Under the 12 mm steel deck of a floor-standing robot, two short rails stiffen the ends of the frame.

- Each rail fills the space between two solid steel posts, 50 mm square and 60 mm tall, whose facing sides are 572 mm apart.
- Its top lies against the deck, and its underside may not hang below the posts.
- Deck and posts are welded to it for good. The whole frame is then stove-coated.
- Worst load: half of the machine's 127 kg at mid-span.
- 200 rails a year, for indoor use.

Standard box tube in S235 welds to the steel around it and only needs sawing to 572 mm.

A 60 mm height fills the space from deck to the posts' underside. With 40 mm width and a 4 mm wall, the section modulus is about 10 700 mm³. Half the machine, 623 N at mid-span, bends the rail with 623 × 572 / 4 = 89 N m, or about 8 MPa. The sag is a few hundredths of a millimetre even without the deck's help, so the frame stays flat under the column.

The posts seal both ends, and trapped air would blow through the last weld and swell again in the stove. Two 6 mm vents, 30 mm from the ends, let it out. They go through the lower wall only, where they are out of sight and the deck does not cover them.

The model, in build123d:

```python
"""Short rail."""

from build123d import *

Z = Vector(0, 0, 1)
BASE_W = 672
RAIL_W, RAIL_H, TUBE_WALL, TUBE_R, VENT_D = 40, 60, 4, 6, 6
CORNER = 50
SIDES = (-1, 1)


def rod(at, way, d, start, end):
    """A cylinder on the line through at, from start to end along way."""
    return Solid.make_cylinder(d / 2, end - start, Plane(Vector(at) + way * start, z_dir=way))


def cut(*solids):
    for solid in solids:
        add(solid, mode=Mode.SUBTRACT)


def box_tube(width, height, plane, start, end):
    with BuildPart() as tube:
        with BuildSketch(plane.offset(start)):
            RectangleRounded(width, height, TUBE_R)
            RectangleRounded(width - 2 * TUBE_WALL, height - 2 * TUBE_WALL, TUBE_R - TUBE_WALL, mode=Mode.SUBTRACT)
        extrude(amount=end - start)
    return tube.part


side = BASE_W

half = side / 2 - CORNER
with BuildPart() as rail:
    add(box_tube(RAIL_W, RAIL_H, Plane.YZ, -half, half))
    cut([rod((end * (half - 30), 0, -RAIL_H / 2), Z, VENT_D, 0, TUBE_WALL) for end in SIDES])  # vents for welding and stoving

result = rail.part
```
